The two leg frames of a conveyor are tied lengthwise by rails that must come off again. This part ends each rail.

- Rail: 40 mm square steel tube, cut square; the part is welded to its end.
- Leg: 40 mm square upright tube, flat, with two M6 rivet nuts 35 mm above and below the rail's axis.
- The part may not stand out past the sides of the leg.
- A shove along the conveyor puts up to 30 N m into the joint, bending the rail up or down.
- A spanner must reach both screws beside the rail.
- Washed daily; 160 a year.

30 N m across two screws 70 mm apart pulls one of them with about 430 N. That pull bends the plate over the 15 mm between the screw and the rail's side: 6.4 N m on a section 40 x 6 mm gives 27 MPa. Six millimetres of 304 is therefore strong enough.

The plate is 40 mm wide, like leg and rail, so nothing stands out sideways. It is 98 mm high, which leaves 14 mm from each screw's middle to the end. The 6.6 mm holes clear the rail's top and bottom by about 12 mm, enough for a hexagon head.

The outline is flat, with 3 mm corners, so the laser cuts it complete with its holes.

CAD program (CadQuery, mm):

```python
"""Rail plate."""

import cadquery as cq

CLEAR = {3: 3.4, 4: 4.5, 5: 5.5, 6: 6.6, 8: 9, 10: 11}  # clearance holes
TUBE = 40
RAIL_PLATE_H, RAIL_PLATE_T, RAIL_BOLT_Z = 98, 6, 35
width = TUBE
height = RAIL_PLATE_H
t = RAIL_PLATE_T
corner = 3
holes = [(0, s * RAIL_BOLT_Z) for s in (-1, 1)]

result = (
    cq.Workplane("XY")
    .rect(width, height)
    .extrude(t)
    .edges("|Z")
    .fillet(corner)
    .faces(">Z")
    .workplane(origin=(0, 0, t))
    .pushPoints(holes)
    .hole(CLEAR[6])
)
```
